Lower frame of a 400 g toy car that rears about its rear axle. Millimetres; x aft from that axle, z up from the floor.

- Rear axle: 3 mm steel, turning, z 22.
- Drive drum: 36.8 across, swivels at x −71, z 3.8–21.6, hung from the gearbox.
- Three LR6 cells lying across: x −37, −22, −7; z 12.5. Contact screws: x −29.5 and −14.5, y ±22.2, z 26.6. Door underneath, its screw at x 9.5.
- Gearbox feet: (−54.6, ±16.8), (−14.5, −14.5), z 27.
- Upper cover: joint at z 22, screws (−91.3, ±17), (−58.5, ±24.5). Deck screws: (20, ±24.9), z 62.
- Switch: 6.7 × 12.7, at (7.7, −16), z 14.
- Rear lens: 38 wide, z 24–62.
- Lamps, 3 mm: nose z 35; sides x −37.8, z 31.6.
- Speaker, 27 across: x 1, y 19–23.5, z 42; it sounds through the floor too.
- Leg hubs, 9.5 across, pass at x −42, z 39; arm hubs, 6.1 across, at x −75, z 37.
- Arms swing outside y ±23.5, legs outside ±29.5 but for a rest under each arm, beside the nose, that reaches in to ±23.

Indoor use, with drops. 200,000 a year.

So many neighbours at fixed places ask for one piece that holds them all, and 200,000 a year pays for the mould. I choose ABS for its toughness in drops, with 1.6 mm walls and rounded inside corners. Three places would miss that wall if left plain: the floor aft of the cells would be 3 mm thick beside the door's recess, the drum's ring about 3 mm, and the posts for the gearbox's front feet and the switch's screw would be solid below their screw holes, some 4.7 mm across. They would show sink marks and, as cooling time goes with the square of the wall, take some 3.5 times as long to set. So that floor has a pocket 1.4 mm deep from below on each side of the door's recess, open aft; the left one also gives a finger room at the switch. The ring's outside follows its inside at 1.6 mm, and those posts have 1.8 mm cores from below that end 1.6 mm short of the screw holes.

The nose is 43 mm wide, which leaves the arms their room; behind x −62.7 the tray widens to 58. A ring of 19.4 mm radius gives the drum 1 mm all round, and its lower lip, 17 mm in radius, reaches in under the drum's edge.

The cells lie under a roof with two saddle ribs cut to 14.8 mm. Bosses on that roof carry the contacts and the gearbox's rear foot; those for its front feet stand on the floor ahead of the cells. The stern climbs to z 62 for the deck's screws and is notched for the lens.

Where axle, leg hubs, arm hubs and side lamps pass above the joint, the side walls rise as blades. Their ends lean 3.5°, so that the cover slides down over them and the mould's steel shuts cleanly. The cover's screws sit in 5 mm wells from below. Ledges for the door's tabs lie under open windows, so they need no slides.

CAD program (build123d, mm):

```python
"""Chassis. The black tray: turret ring, battery bay, switch well, sound slots and the tall stern."""

import math
from build123d import *

WALL = 1.6
DRAFT = 1.0
SHUT = 3.5  # lean of the edges along which a mould's steel shuts on steel
PLAY = 0.3  # between mouldings that pass each other
TIGHT = 0.05
PILOT = 1.9
CLEAR = 2.6
BOSS = 4.8
CORE = 1.8  # hollows the tall posts from below
COUNTERBORE = 5.0
LEAD_IN = 0.25
AXLE = 3.0
RUN = 0.15  # a steel shaft's play in a moulded hole
SEAM_DEEP = 0.3
COVE = 0.8
REAR_AXLE = (0, 22)
HIP = (-42, 39)
SHOULDER = (-75, 37)
TURRET = (-71, 0)
LEG_HUB = 9.5
ARM_HUB = 6.1
SPLIT = 22  # where the body sits on it
NOSE_X, NOSE_Y, SIDE_Y = -95.5, 21.5, 29
EAR_X, BAY_X, STERN_X = -62.7, -48, 14
FRONT_FLOOR, BAY_FLOOR, REAR_FLOOR = 10, 3.6, 7
STERN = [(15, REAR_FLOOR), (22.5, 20), (29, 62)]
STERN_PANEL = (17.4, 21.8, 3, 19)  # sunk in its slope: from x, to x, from y, to y
RING = [(17, 1.8), (20.3, 1.8), (21, 3), (21.1, 6.5), (21.6, 8), (21.9, SPLIT)]  # radius, z; its outside keeps a wall's thickness from RING_ROOM
RING_ROOM = [(17.1, 2.9), (19.4, 2.9), (19.5, 6.5), (20, 8), (20.3, SPLIT + 1)]
CHASSIS_SCREWS = [(-91.3, 17), (-58.5, 24.5)]
STERN_SCREW = (20, 24.9)
SPIGOT = (4.4, 1)  # the body's bosses sink into the chassis: across, deep
CHEST_Y, CHEST_Z, MOUTH_LAMP = 13.1, 38.3, (0, 35)  # the chassis's front wall rises into the body and holds the mouth's lamp
AXLE_EAR = (4.3, 26.2)  # half length, top
CELL_D = 14.3
CELL_Z = 12.5
CELL_X = (-37, -22, -7)
BAY, BAY_Y, BAY_ROOF = (-44.7, 0.7), 27.2, 20.1
DOOR_SCREW = (9.5, 0)
DOOR_TABS = (-14, 14)
CLIP = (4.5, 0.3)
INSERT = (3.5, 5)
SLIDER, SWITCH, SWITCH_SCREW, SWITCH_Z = (8.4, -16), (7.7, -16), (13.5, -16), 14
SWITCH_BODY = (6.7, 12.7, 6.4)
SWITCH_THROW = 2.2
SOUND_SLOTS = [(6, 14, 20), (9.3, 12.5, 21), (12.6, 11, 22)]  # x, from y, to y
LENS_Y, LENS_Z = 19, (24, 62)
BODY_NOSE_Y = 20.4
FLANK_LAMP_AT = (8.5, 300)
HIP_GAP = 0.4  # round the legs' hubs, which run in the gearbox alone
BOX_FEET, FOOT_Z, FOOT, FOOT_COLLAR = [(-54.6, 16.8), (-54.6, -16.8), (-14.5, -14.5)], 27, 1.8, 3.8
CONTACT_WIDE = 7
CONTACT_Z = 26.6
CONTACT_Y = 26.8
CONTACT_SCREW_Y = 22.2
CELL_SIDES = (1, -1, 1)
COIL_FREE = 6.3
LAMP_HOLE = 3.1


def polar(centre, r, way):
    return (centre[0] + r * math.cos(math.radians(way)), centre[1] + r * math.sin(math.radians(way)))


FLANK_LAMP = polar(HIP, *FLANK_LAMP_AT)


def spot(axis, u, v, level):
    return Vector({"x": (level, u, v), "y": (u, level, v), "z": (u, v, level)}[axis])


def rect(u0, u1, v0, v1):
    return [(u0, v0), (u1, v0), (u1, v1), (u0, v1)]


def corners(points):
    ring = [complex(*p) for p in points]
    return list(zip(ring[-1:] + ring[:-1], ring, ring[1:] + ring[:1]))


def inset(points, by):
    """The outline with every side moved in by that much."""
    inward = 1j if sum((b.conjugate() * c).imag for _, b, c in corners(points)) > 0 else -1j
    moved = []
    for a, b, c in corners(points):
        p, q = (b - a) / abs(b - a), (c - b) / abs(c - b)
        moved.append(b + by * inward * (p + q) / (1 + (p.conjugate() * q).real))
    return [(p.real, p.imag) for p in moved]


def sketch(axis, points, level, r=0):
    """A flat outline square to the axis, its corners rounded to r as far as their sides allow."""
    at = lambda p: spot(axis, p.real, p.imag, level)
    if not r:
        return Face(Wire.make_polygon([spot(axis, *p, level) for p in points]))
    arcs = []
    for a, b, c in corners(points):
        p, q = (a - b) / abs(a - b), (c - b) / abs(c - b)
        half = math.acos((p.conjugate() * q).real) / 2
        run = min(r / math.tan(half), 0.45 * abs(a - b), 0.45 * abs(c - b))
        arcs.append((at(b + run * p), at(b + (p + q) / abs(p + q) * run * (1 - math.sin(half)) / math.cos(half)), at(b + run * q)))
    return Face(Wire([e for arc, after in zip(arcs, arcs[1:] + arcs[:1]) for e in (Edge.make_three_point_arc(*arc), Edge.make_line(arc[2], after[0]))]))


def pad(axis, points, start, end, r=0, draft=DRAFT):
    """The outline extruded along the axis, narrowing from start to end by the draft."""
    if not draft:
        return Solid.extrude(sketch(axis, points, start, r), spot(axis, 0, 0, end - start))
    top = inset(points, abs(end - start) * math.tan(math.radians(draft)))
    return Solid.make_loft([sketch(axis, points, start, r).outer_wire(), sketch(axis, top, end, r).outer_wire()], ruled=True)


def across(points, half=60, r=0):
    """A side outline extruded through the whole width."""
    return pad("y", points, -half, half, r, draft=0)


def post(axis, centre, d, start, end, draft=0.6):
    """A round boss or core pin, d across at start and narrowing toward end."""
    base, high = Plane(spot(axis, *centre, start), z_dir=spot(axis, 0, 0, end - start)), abs(end - start)
    return Solid.make_cone(d / 2, d / 2 - high * math.tan(math.radians(draft)), high, base) if draft else Solid.make_cylinder(d / 2, high, base)


def bore(axis, d, start=-40, end=40, centre=(0, 0)):
    return post(axis, centre, d, start, end, draft=0)


def pilot(axis, centre, mouth, end):
    """The hole for a tapping screw."""
    return post(axis, centre, PILOT, mouth, end, draft=0.55)


def seat(axis, d, mouth, end, centre=(0, 0)):
    """A hole for a shaft or pin, with a lead-in at its mouth."""
    return bore(axis, d, mouth, end, centre) + post(axis, centre, d + 2 * LEAD_IN, mouth, mouth + math.copysign(LEAD_IN + 0.05, end - mouth), draft=45)


def shut_lean(high):
    return high * math.tan(math.radians(SHUT))


def splayed(x0, x1, top, low):
    """The side outline of a slot, or of the blade that fills it: x0 to x1 at the top, and wider toward its foot."""
    return [(x0, top), (x1, top), (x1 + shut_lean(top - low), low), (x0 - shut_lean(top - low), low)]


def turned(profile, centre=(0, 0)):
    """A (radius, z) outline revolved about an upright axis."""
    return Solid.revolve(sketch("y", profile, 0), 360, Axis.Z).moved(Pos(*centre))


def coved(room, r=COVE, where=lambda middle: True):
    """The room with its sharp edges rounded, so that the walls round it meet in a radius."""
    room, normals = room.solid(), {}
    for face in room.faces():
        for edge in face.edges():
            normals.setdefault(edge, []).append(face.normal_at(edge.center()))
    return room.fillet(r, [edge for edge, ways in normals.items() if ways[0].get_angle(ways[-1]) > 40 and where(edge.center())])


def on_level(shape, axis, level):
    """Its edges that lie square to the axis at that level."""
    return shape.edges().filter_by(lambda edge: all(abs((edge @ t).dot(axis.direction) - level) < 0.01 for t in (0, 0.5, 1)))


def pair(*solids):
    return [s for solid in solids for s in (solid, solid.mirror(Plane.XZ))]


def sides(*points):
    return [(x, side * y) for x, y in points for side in (1, -1)]


def cut(*solids):
    add(solids, mode=Mode.SUBTRACT)


def keep(solid):
    add(solid, mode=Mode.INTERSECT)


def within(solid, *limits):
    """What lies inside all the limits."""
    with BuildPart() as common:
        add(solid)
        for limit in limits:
            keep(limit)
    return common.part


def below(line, low=-60):
    """All that lies under a line drawn from the side."""
    return across([*line, (line[-1][0], low), (line[0][0], low)])


def stern_x(z):
    (x0, z0), (x1, z1) = STERN[1:]
    return x0 + (x1 - x0) * (z - z0) / (z1 - z0)


def seam_x(z):
    """The front edge of the chassis's stern, on which the body ends."""
    return STERN_X - shut_lean(STERN[-1][1] - z)


def contact_screws():
    """Where the four battery contacts are screwed down: plus terminal, two bridges, minus terminal."""
    return [((a + b) / 2, side * CONTACT_SCREW_Y) for a, b in zip(CELL_X, CELL_X[1:]) for side in (1, -1)]


def chassis_bodies(wall):
    """Nose, ears, bay and stern of the tray, or the room inside them."""
    tray = lambda x0, x1, y, floor: pad("z", inset(rect(x0, x1, -y, y), wall), SPLIT + bool(wall), floor + wall, r=3.5 - wall)
    side = [(BAY_X + 5, REAR_FLOOR + 1.4 * bool(wall)), (STERN[0][0], REAR_FLOOR + 1.4 * bool(wall)), STERN[1], (stern_x(70), 70), (BAY_X + 5, 70)]
    top = SIDE_Y + (70 - SPLIT) * math.tan(math.radians(DRAFT))
    stern = within(across(inset(side, wall)), pad("z", inset(rect(BAY_X, 50, -top, top), wall), 70, 0))
    return [tray(NOSE_X, EAR_X + 8, NOSE_Y, FRONT_FLOOR), tray(EAR_X, BAY_X + 10, SIDE_Y, FRONT_FLOOR), stern]


def tab_windows():
    """Over the ledges for the door's tabs; they widen toward the bay's roof."""
    ledge, top = BAY_FLOOR + 1.3, SPLIT + 1
    section = lambda y, z, back: sketch("z", rect(BAY[0] - back, BAY[0] - 0.05 + shut_lean(z - ledge), y - 3.1 - shut_lean(z - ledge), y + 3.1 + shut_lean(z - ledge)), z).outer_wire()
    return [Solid.make_loft([section(y, ledge, 2.1), section(y, top, 2.3)], ruled=True) for y in DOOR_TABS]


def stern_channel(wall):
    """The channel up the stern to a screw, with so much wall round it."""
    (x, y), half = STERN_SCREW, COUNTERBORE / 2 - 0.1 + wall
    return pad("z", rect(x - half, 50, y - half, y + half), STERN[-1][1] - WALL + wall, 0, r=half - 0.3, draft=-0.55)


def lens_notch():
    return pad("z", rect(20, 35, -LENS_Y, LENS_Y), LENS_Z[0], LENS_Z[1] + 1, draft=-0.6)


def chassis_holes(side):
    """A flank lamp's seat and a bearing of the rear axle."""
    return [bore("y", LAMP_HOLE, side * BAY_Y, side * 60, FLANK_LAMP), bore("y", AXLE + RUN, side * (BAY_Y - 1), side * SIDE_Y, REAR_AXLE) + seat("y", AXLE + RUN, side * (SIDE_Y - 0.05), side * BAY_Y, REAR_AXLE)
            + bore("y", AXLE + RUN + 2 * LEAD_IN, side * (SIDE_Y - 0.05), side * 60, REAR_AXLE)]


def slot_blade(x0, x1, top, y0, y1, low):
    """An upright of the chassis that fills one of the body's slots; its ends lean with the slot down to the split."""
    foot = shut_lean(top - SPLIT) + 0.2
    return within(across(splayed(x0, x1, top, low)), pad("z", rect(x0 - foot, x1 + foot, y0, y1), low, top, draft=0.55))


roof, floor, hip_half = BAY_ROOF + 1.5, REAR_FLOOR + 1.4, LEG_HUB / 2 + HIP_GAP
bay = [(BAY[0] - 1.6, BAY_FLOOR), (BAY[0] - 1.75, FRONT_FLOOR + WALL), (BAY[0] - 1.4, roof), (-3.5, roof), (BAY[1] + 1.4, 17), (BAY[1] + 1.6, REAR_FLOOR), (BAY[1] + 1.55, BAY_FLOOR)]
bay_box = within(across(bay), pad("z", rect(-60, 10, -SIDE_Y, SIDE_Y), SPLIT, 0))
with BuildPart() as chassis:
    add([*chassis_bodies(0), turned([(0, RING[0][1]), *RING[1:], (0, SPLIT)], TURRET)])
    ring_room = turned([(0, 0), (RING[0][0] + 0.1, 0), (RING[0][0], RING_ROOM[0][1]), *RING_ROOM[1:], (0, SPLIT + 1)], TURRET)
    cut(*(coved(room - bay_box, where=lambda p: p.Z < BAY_ROOF - 2) for room in chassis_bodies(WALL)), ring_room.fillet(COVE, on_level(ring_room, Axis.Z, RING_ROOM[1][1]).sort_by(SortBy.LENGTH)[-1:]))
    add([bay_box, *(pad("z", rect(BAY[0] - 3.7, BAY[0], y - 4.7, y + 4.7), FRONT_FLOOR + 1, BAY_FLOOR) for y in DOOR_TABS)])
    cell_room = within(across([(BAY[0] - 0.3, 0), (BAY[0], BAY_ROOF), (-4.1, BAY_ROOF), (BAY[1] - 0.1, 16.3), (BAY[1] + 0.2, 0)]), pad("z", rect(-60, 10, -BAY_Y - 0.2, BAY_Y + 0.2), 0, 22, draft=0.6))
    cut(coved(cell_room, where=lambda p: p.Z > 1))
    cut(across([(-100, SPLIT), (seam_x(SPLIT), SPLIT), (STERN_X, STERN[-1][1]), (40, STERN[-1][1]), (40, 80), (-100, 80)]))
    cells = [bore("y", CELL_D + 0.5, centre=(x, CELL_Z)) for x in CELL_X]
    add([pad("z", rect(BAY[0] - 0.8, -3.4, y - 0.7, y + 0.7), BAY_ROOF + 1, CELL_Z + 4).cut(*cells) for y in (-6, 6)])
    cut(*(pad("z", rect(x - CONTACT_WIDE / 2 - 0.4, x + CONTACT_WIDE / 2 + 0.4, y * (CONTACT_Y - (1 if y == plus else COIL_FREE + PLAY)), y * BAY_Y), 18, 23, draft=0) for x, plus in zip(CELL_X, CELL_SIDES) for y in (1, -1)))
    cut(*tab_windows())
    wide, long = (size / 2 + 0.1 for size in SWITCH_BODY[:2])
    nest = lambda x, y: rect(SWITCH[0] - x, SWITCH[0] + x, SWITCH[1] - y, SWITCH[1] + y)
    add(pad("z", nest(wide + 1.25, long + 1.4), SWITCH_Z + 2.8, floor + 1, draft=-0.6))
    cut(pad("z", nest(wide, long), SWITCH_Z, 20, draft=-0.6), pad("z", nest(wide - 0.04, long - 1), floor + WALL, 20, draft=-0.6))
    cut(pad("z", rect(BAY[1] - 1, 17, -5.6, 5.6), 0, floor, draft=0.6), *pair(pad("z", rect(BAY[1] + 1.8, 20, 6.6, SIDE_Y - WALL - 0.3), 6, floor, r=1.5)))  # the door's recess, and pockets that thin the floor beside it
    cut(pad("z", rect(SLIDER[0] - 1.9, SLIDER[0] + 1.9, SLIDER[1] - 3 - SWITCH_THROW / 2, SLIDER[1] + 3 + SWITCH_THROW / 2), 5, 12, draft=0))
    cut(*(pad("z", rect(x - 0.7, x + 0.7, y0, y1), 5, 12, r=0.6, draft=0) for x, y0, y1 in SOUND_SLOTS))
    add([post("z", p, COUNTERBORE + 2.7, SPLIT, FRONT_FLOOR + 1, draft=-0.6) for p in sides(*CHASSIS_SCREWS)] + pair(within(stern_channel(1.4), chassis_bodies(WALL / 2)[-1])))
    cut(*(post("z", p, COUNTERBORE, SPLIT - SPIGOT[1] - WALL, 0, draft=-0.6) for p in sides(*CHASSIS_SCREWS)), *pair(stern_channel(0)), *(bore("z", CLEAR, 0, 70, p) for p in sides(*CHASSIS_SCREWS, STERN_SCREW)))
    cut(*(seat("z", SPIGOT[0] + RUN, SPLIT, SPLIT - SPIGOT[1], p) for p in sides(*CHASSIS_SCREWS)))
    bosses = [(p, FRONT_FLOOR + 1 if p[0] < BAY_X else roof - 0.5, FOOT_Z) for p in BOX_FEET] + [(p, roof - 0.5, CONTACT_Z) for p in contact_screws()]
    bosses += [(SWITCH_SCREW, floor + 1.1, SWITCH_Z + SWITCH_BODY[2] - 0.1)]
    add([post("z", p, BOSS - 0.3, top, low, draft=-0.55) for p, low, top in bosses] + [post("z", p, FOOT_COLLAR, FOOT_Z, FOOT_Z + FOOT - 0.1) for p in BOX_FEET])
    cut(*(pilot("z", p, top + FOOT * (p in BOX_FEET) + 0.1, top - (5 if p in BOX_FEET else 6.5)) for p, _, top in bosses))
    cut(*(post("z", p, CORE, floor - 1, top - (5 if p in BOX_FEET else 6.5) - WALL, draft=0.55) for p, low, top in bosses if low < BAY_ROOF))  # only the posts that stand on the floor
    add(post("z", DOOR_SCREW, 2 * INSERT[0], floor + 0.6, 16.4))
    cut(bore("z", CLIP[0] + 0.7, floor - 1, floor + CLIP[1], DOOR_SCREW), bore("z", INSERT[0] - TIGHT, floor, floor + CLIP[1] + INSERT[1] + 1, DOOR_SCREW))
    half = ARM_HUB / 2
    outside_ring = pad("z", rect(TURRET[0] - 20, TURRET[0] + 20, 15, 25), 0, FRONT_FLOOR + 0.5, draft=0) - bore("z", 2 * RING_ROOM[-1][0], centre=TURRET)  # below the floor the arm hubs' blades end in the ring's wall
    add(pair(slot_blade(SHOULDER[0] - half, SHOULDER[0] + half, SHOULDER[1] - 2, RING_ROOM[2][0], BODY_NOSE_Y + 0.8, RING_ROOM[2][1] - 0.3) - bore("y", ARM_HUB + 0.2, centre=SHOULDER) - outside_ring))
    upright = lambda x0, x1, top: slot_blade(x0, x1, top, SIDE_Y - WALL, SIDE_Y - 0.05, SPLIT - 0.4)
    add(pair(upright(HIP[0] - hip_half, FLANK_LAMP[0] + 3, FLANK_LAMP[1] + 2.9) - bore("y", 2 * hip_half, centre=HIP), upright(-AXLE_EAR[0], *AXLE_EAR)))
    add(within(pad("x", splayed(-CHEST_Y, CHEST_Y, CHEST_Z, SPLIT - 0.4), NOSE_X - 1, NOSE_X + 3, draft=0), pad("z", rect(NOSE_X + 0.15, NOSE_X + WALL, -20, 20), SPLIT - 0.4, CHEST_Z, draft=0.55)))
    cut(*chassis_holes(1), *chassis_holes(-1), bore("x", LAMP_HOLE, NOSE_X - 1, NOSE_X + 3, MOUTH_LAMP))
    cut(lens_notch(), *pair(within(pad("z", rect(*STERN_PANEL), 0, SPLIT, r=1, draft=0), below([(x, z + 2 * SEAM_DEEP) for x, z in STERN[:2]]))))

result = chassis.part
```
